- Front half of a toy robot's left forearm; it joins elbow, fist and shield. 60,000 a year.
- Datum: the elbow axis at the forearm's seam; mm out and down.
- Elbow link: a barrel 18.6 mm across and 8 mm wide, centred 1.5 mm inward, with a 6 mm stub reaching 6.4 mm from its centre each way. A friction ring, 6 × 1.5 mm, stands 0.6 mm proud of each side. A lug 5.8 mm wide, out to radius 11.4, must end the motion on this half when the arm is straight. Range 80°.
- Fist: neck 12 mm square, centred 2 mm inward; flange 16 × 15 mm, from 45.7 to 47.1 down.
- Shield: two spigots, 6 × 4.5 mm, at 18 and 35 down, with shoulders 13.3 and 12.4 out.
- Rear half: three 2.2 × 6.5 mm tapping screws with their heads in it, 12 inward and 9 out at 3.5 down, and 2 inward at 39.5 down. Its upper two screw tubes end on the seam, the lower one 3 mm past it.
- Load: 70 N down at the fist, shared with the rear half.

Elbow and fist have to be trapped when the two halves close, and the shield's spigots are cemented in afterwards, so each gets half a socket in the seam. That also lets this blue ABS moulding open without slides.

The elbow's slot is 8.6 mm wide, 0.3 mm clear on each side of the link. The rings stand 0.6 mm proud, so closing the arm squeezes them by 0.3 mm, and that holds the pose. Ramps at the seam lead them in. Solid cheeks beside the slot carry the stubs in 6.2 mm bores. A window below leaves the lug its 80°, and its edge is the stop for the straight arm.

At the wrist the 1.7 mm end wall has a 12.3 mm square opening. The fist's flange rests on it and carries the pull.

Sleeves round the shield's spigots keep them from tilting. Three bosses take screws from the rear half, two of them beside the elbow, where they keep the half bores closed round the stubs. The rings' sideways push is left to the cheeks.

CAD program (CadQuery, mm):

```python
"""Forearm left front. The origin is the brief's datum; X points out, Y up (so down is -Y) and Z from the seam to the front."""

import math
import cadquery as cq


def slope(degrees):
    return math.tan(math.radians(degrees))


def polar(radius, degrees, about=(0, 0)):
    return about[0] + radius * math.cos(math.radians(degrees)), about[1] + radius * math.sin(math.radians(degrees))


def box(x0, x1, y0, y1):
    return [(x0, y0), (x1, y0), (x1, y1), (x0, y1)]


WALL = 1.7  # shells
DRAFT = 1.0  # outer faces, degrees
BOSS_DRAFT = 0.6  # bosses, wells and ribs
SHUT_OFF = 3  # the edges of windows, where cavity and core shut on each other
CORNER = 0.8  # radius of the corners inside a shell
EDGE = 1.2  # the armour's edges are broken as far as this radius would
BELOW = 4  # a form reaches so far past its parting plane before it is trimmed
LEAD_IN = 0.6  # chamfers and ramps that lead a pin or an O-ring in
SMALL = (2.2, 6.5, 1.7, 2.4, 4.6, 4.4)
SPIGOT = 1.0  # a boss enters the opposite tube so far and locates the halves
FLUSH = -SPIGOT  # where a boss meets its tube if the tube ends on the parting
ELBOW_BEND = 80
BARREL_R, BARREL_ENDS, LINK_X, LINK_W = 9.3, (-16, 13), -1.5, 8
STUB_D = 6
FOREARM = [(-14, -3), (-16.5, -20), (-16, -44), (-15, -49), (11, -49), (11.5, -44), (13.5, -8), (12, -3),
           (-13.5, -3.5, 6), (11.5, -3.5, 6), (-15.5, -20, 7), (-15.5, -44, 7), (-14.5, -48.9, 7), (-10, -10, 12), (8, -10, 12.5),
           (-9, -24, 13.5), (7.5, -24, 13.5),
           (-10, -48.9, 11), (8, -48.9, 11), (10.8, -44, 8), (12.8, -9, 7)]
WRIST = [(2, -45), (2, -49.2), (12.5, -49.2), (14.5, -47.5), (13.5, -45), (2.3, -45.3, 11.8), (2.3, -49.1, 11.8), (11.5, -49.1, 11.8),
         (13.5, -47.3, 11.2), (12.8, -45.3, 11.5)]
FOREARM_SCREWS = [(-12, -3.5, FLUSH, 180), (9, -3.5, FLUSH, 0), (-2, -39.5, 2)]
FOREARM_BOSS = (-23, 9.5)  # height and radius of the round boss on the inner side
SHIELD_X = 9  # the shield's frame: X across, Y up, Z outward from here
SHIELD_POSTS, SHIELD_POST_D = [(-18, 4.3), (-35, 3.4)], 8  # hollow, with a shoulder on the forearm: height, and Z of the shoulder
SHIELD_SPIGOT = (6, 4.5, 3.4)  # diameter, length, bore
FIST_X, FIST_NECK = -2, 6  # the fist's frame: X to the back, Y up, Z outward from its seam


def inset(outline, by):
    """A polygon with its sides moved inward."""
    points = [cq.Vector(*p) for p in outline]
    hand = math.copysign(1, sum(a.cross(b).z for a, b in zip(points, points[1:] + points[:1])))
    moved = []
    for a, b, c in zip(points[-1:] + points[:-1], points, points[1:] + points[:1]):
        m, n = (cq.Vector(0, 0, hand).cross(v).normalized() for v in (b - a, c - b))
        moved.append((b + (m + n) * (by / (1 + m.dot(n)))).toTuple()[:2])
    return moved


def stroke(path, width):
    """The outline of a line of even width along a path."""
    points = [cq.Vector(*p) for p in path]
    normals = [cq.Vector(0, 0, 1).cross(b - a).normalized() for a, b in zip(points, points[1:])]
    sides = [(m + n) * (width / 2 / (1 + m.dot(n))) for m, n in zip(normals[:1] + normals, normals + normals[-1:])]
    return ([(p + s).toTuple()[:2] for p, s in zip(points, sides)]
            + [(p - s).toTuple()[:2] for p, s in zip(points, sides)][::-1])


def bounded(polygons):
    """The body inside flat faces."""
    faces = [cq.Face.makeFromWires(cq.Wire.makePolygon(corners, close=True)) for corners in polygons]
    return cq.Solid.makeSolid(cq.Shell.makeShell(faces))


def pad(outline, z0, z1, draft=DRAFT, true_at=None):
    """A drafted extrusion that narrows from z0 toward z1 and has the outline's size at true_at."""
    true_at = z0 if true_at is None else true_at
    way = math.copysign(slope(draft), z1 - z0)
    foot, top = ([(*p, z) for p in inset(outline, (z - true_at) * way)] for z in (z0, z1))
    return bounded([foot, top] + [(foot[k - 1], foot[k], top[k], top[k - 1]) for k in range(len(foot))])


def post(at, d, z0, z1, draft=BOSS_DRAFT):
    """A round boss or core pin, d across at its tip z1 and wider toward its root z0."""
    height = abs(z1 - z0)
    return cq.Solid.makeCone(d / 2 + height * slope(draft), d / 2, height,
                             cq.Vector(at[0], at[1], z0), cq.Vector(0, 0, math.copysign(1, z1 - z0)))


def turned(profile, place):
    """A body of revolution about the z axis of place. Profile points are (r, z)."""
    body = cq.Workplane("XZ").polyline(profile).close().revolve(360, (0, 0, 0), (0, 1, 0))
    return body.val().moved(cq.Location(place))


def along_x(x, y, way=1):
    """A frame on the parting plane whose z axis runs along X; the seam of what is turned about it lies below the parting."""
    return cq.Plane(origin=(x, y, 0), xDir=(0, 0, -1), normal=(way, 0, 0))


def barrel(x, y, r, z0, z1, lean=DRAFT):
    """A round boss or bore that lies in the parting plane along X; its ends lean in by the draft."""
    between = pad(box(x + z0 + 0.001, x + z1 - 0.001, y - 99, y + 99), -20, 20, lean, 0)
    return turned([(0, z0), (r, z0), (r, z1), (0, z1)], along_x(x, y)).intersect(between)


def facet_planes(corners):
    """(normal, distance) of each facet of the convex body that spans the corners. Steep facets get the draft."""
    points, found = [cq.Vector(*p) for p in corners], {}
    flat = [p.toTuple() for p in points]
    triples = [(a, b, c) for i, a in enumerate(points) for j, b in enumerate(points[i + 1:], i + 1) for c in points[j + 1:]]
    for a, b, c in triples:
        normal = (b - a).cross(c - a)
        if normal.Length > 1e-6:
            normal = normal.normalized()
            (u, v, w), d = normal.toTuple(), normal.dot(a)
            heights = [u * x + v * y + w * z - d for x, y, z in flat]
            way = 1 if max(heights) < 1e-6 else -1 if min(heights) > -1e-6 else 0
            if way and way * w > -0.999:
                found[frozenset(k for k, h in enumerate(heights) if abs(h) < 1e-6)] = (normal * way, d * way)
    planes, crown = [], []
    for on, (normal, d) in found.items():
        if normal.z < math.sin(math.radians(DRAFT)):
            run = math.hypot(normal.x, normal.y)
            planes.append((cq.Vector(normal.x / run, normal.y / run, slope(DRAFT)).normalized(), d / run * math.cos(math.radians(DRAFT))))
        elif sum(points[k].z == 0 for k in on) > 1:
            planes.append((normal, d))
        else:
            near = [f for f in crown if math.degrees(f[0].normalized().getAngle(normal)) < 7 and len(f[1] & on) > 1]
            crown = [f for f in crown if all(f is not n for n in near)] + [(sum((f[0] for f in near), normal), on.union(*(f[1] for f in near)))]
    return planes + [(n.normalized(), sum(n.normalized().dot(points[k]) for k in on) / len(on)) for n, on in crown]


def facet_corners(planes):
    """The polygon that each plane keeps of the body which they all bound."""
    polygons = []
    for normal, d in planes:
        frame = cq.Plane(origin=normal * d, normal=normal)
        face = [frame.toWorldCoords(p).toTuple() for p in box(-999, 999, -999, 999)]
        for other, limit in planes:
            if other is not normal:
                (a, b, c), kept = other.toTuple(), []
                over = [a * x + b * y + c * z - limit for x, y, z in face]
                for p, q, s, t in zip(face, face[1:] + face[:1], over, over[1:] + over[:1]):
                    if s < 1e-6:
                        kept.append(p)
                    if min(s, t) < -1e-6 and max(s, t) > 1e-6:
                        kept.append(tuple(u + (v - u) * s / (s - t) for u, v in zip(p, q)))
                face = kept
        polygons.append(face if len(face) > 2 else [])
    return polygons


def edge_breaks(planes, edge):
    """The planes that break a block's sharper edges."""
    breaks = []
    faces = facet_corners(planes + [(cq.Vector(0, 0, -1), 0)])
    for k, (m, d) in enumerate(planes):
        for n, e in planes[k + 1:]:
            shared = [cq.Vector(*p) for p in faces[k] if abs(n.dot(cq.Vector(*p)) - e) < 1e-5]
            if len(shared) == 2 and (shared[0] - shared[1]).Length > 1.5 and math.degrees(m.getAngle(n)) > 28:
                breaks.append(((m + n).normalized(), (d + e - 2 * edge) / (m + n).Length + edge))
    return breaks


def faceted(corners, g=0, edge=EDGE, radius=0):
    """A block of armour on the parting plane, grown by g, with its edges broken or rounded to a radius.
    Corners are (x, y) on the parting and (x, y, z) above it."""
    planes = facet_planes(corners)
    if g > -0.6:
        planes = planes + edge_breaks(planes, edge)
    planes = [(n, d + g - radius) for n, d in planes] + [(cq.Vector(0, 0, -1), BELOW)]
    core = bounded([face for face in facet_corners(planes) if face]).fix()
    if not radius:
        return core
    skins = core.shell([], radius).Shells()
    return cq.Solid.makeSolid(max(skins, key=lambda s: s.BoundingBox().DiagonalLength))


def group(solids):
    return cq.Workplane().add(list(solids))


def relief(skin, outlines, z0, z1):
    """Raised panels: what the outlines enclose of a grown skin."""
    return group(pad(o, z0, z1, BOSS_DRAFT, (z0 + z1) / 2) for o in outlines).combine().intersect(group([skin]))


def webs(joint, width, tip):
    return [pad(stroke([joint[:2], polar(6.5, angle, joint)], width), 60, tip, BOSS_DRAFT, tip) for angle in joint[3:]]


def ring_ramp(place, bore, reach):
    """Leads an O-ring in sideways: a ramp along the parting edge of the face that it rubs on, and a chamfer round the half bore.
    The z axis of place runs from that face into the wall."""
    ramp = (cq.Workplane("XZ").polyline([(1, -0.15), (1, LEAD_IN + 0.2), (-6 * LEAD_IN, -0.15)]).close()
            .extrude(reach, both=True))
    return [s.moved(cq.Location(place)) for s in (ramp.val(), post((0, 0), bore - 0.2, -0.1, 0.45, 45))]


def forearm_form(g):
    """The forearm's block and elbow barrel, grown by g; the room inside has round corners."""
    return group([faceted(FOREARM, g, radius=CORNER if g == -WALL else 0),
                  barrel(0, 0, BARREL_R + g, BARREL_ENDS[0] - g, BARREL_ENDS[1] + g)]).combine()


def forearm_openings():
    window = (cq.Workplane("YZ", origin=(LINK_X - 3.2, 0, 0))
              .polyline([polar(r, 180 - a) for r, a in ((7, -8), (12, -8), (12, 20), (12, ELBOW_BEND / 2 + 8), (7, ELBOW_BEND / 2 + 8))])
              .close().extrude(6.4).val())
    wrist = pad(box(FIST_X - FIST_NECK - 0.15, FIST_X + FIST_NECK + 0.15, -51, -46), -1, FIST_NECK + 0.15, SHUT_OFF, FIST_NECK - 1)
    d, length, _ = SHIELD_SPIGOT
    sockets = [barrel(SHIELD_X, y, d / 2 + 0.05, z - length - 0.5, z + 1, SHUT_OFF) for y, z in SHIELD_POSTS]
    ramps = [cut for s in (1, -1) for cut in ring_ramp(along_x(LINK_X + s * (LINK_W / 2 + 0.3), 0, s), STUB_D + 0.2, 4.7)]
    slot = barrel(LINK_X, 0, BARREL_R + 0.3, -LINK_W / 2 - 0.3, LINK_W / 2 + 0.3, BOSS_DRAFT)
    return [slot, window, wrist, barrel(LINK_X, 0, STUB_D / 2 + 0.1, -LINK_W / 2 - 2.6, LINK_W / 2 + 2.6)] + sockets + ramps


def forearm_room(inner):
    """It leaves the cheeks beside the elbow link and the sleeves for the shield's posts."""
    cheeks = [pad(box(x - 1, x + 1, -7, 12), 20, -BELOW - 1, BOSS_DRAFT, 0) for x in (LINK_X - LINK_W / 2 - 1, LINK_X + LINK_W / 2 + 1)]
    d, length, _ = SHIELD_SPIGOT
    sleeves = [pad(box(SHIELD_X + z - length, 16, y - d / 2 - 1.4, y + d / 2 + 1.4), 20, -BELOW - 1, BOSS_DRAFT, 0) for y, z in SHIELD_POSTS]
    bores = group(pad(box(SHIELD_X + z - length + 1.2, 16, y - 1.6, y + 1.6), -1, 20, BOSS_DRAFT, 0) for y, z in SHIELD_POSTS)
    return inner.cut(group(cheeks + sleeves)).union(bores.combine().intersect(inner))


inner = forearm_form(-WALL)
height, r = FOREARM_BOSS
half = forearm_form(0).union(group(
    [faceted(WRIST, 0, 0.6)] + [barrel(SHIELD_X, y, SHIELD_POST_D / 2 + 0.3, z - 1.5, z) for y, z in SHIELD_POSTS]))
half = half.union(group([turned(
    [(0, 14.5), (r - 2, 14.5), (r - 2.2, 16.8), (r - 3.8, 17.2), (r - 4.2, 18), (2.8, 18.4), (2.4, 18.9), (0, 19.1)],
    along_x(0, height, -1))]))

frame = stroke([(-9, -9), (3.5, -22), (4.5, -46)], 2.6)
half = half.union(relief(faceted(FOREARM, 1.1), [frame, stroke([(-1.5, -25), (-2, -41), (-9.5, -41), (-9.5, -17)], 1.6),
                                                 [(-7, -21), (-4, -26), (-4.3, -34), (-7, -29)]], 9, 16))
half = half.cut(group(
    turned([(BARREL_R - 0.25, x), (10, x), (10, x + 0.6), (BARREL_R - 0.25, x + 0.6)], along_x(0, 0))
    .intersect(pad(box(-20, 20, -4, 11), -1, 11)) for x in (-9.6, 6)))

# takes away what lies below the parting, the room and the openings in the rim
below = cq.Workplane().box(800, 800, 50).translate((0, 0, -25))
half = half.cut(group([below.val(), forearm_room(inner).val()] + forearm_openings()))

# a boss for each screw whose tip lies in this half, ended inside the wall that carries it; then the pilots
_, _, pilot, _, _, boss_d = SMALL
bosses = [s for j in FOREARM_SCREWS for s in [post(j, boss_d, 60, j[2])] + webs(j, boss_d - 0.6, j[2] + SPIGOT + 0.2)]
pilots = [post(j, pilot + 0.05, j[2] + 45, j[2], -0.5) for j in FOREARM_SCREWS]
half = half.union(group(bosses).combine().intersect(forearm_form(-WALL / 2)))
half = half.cut(group(pilots).combine().intersect(inner))

result = half
```
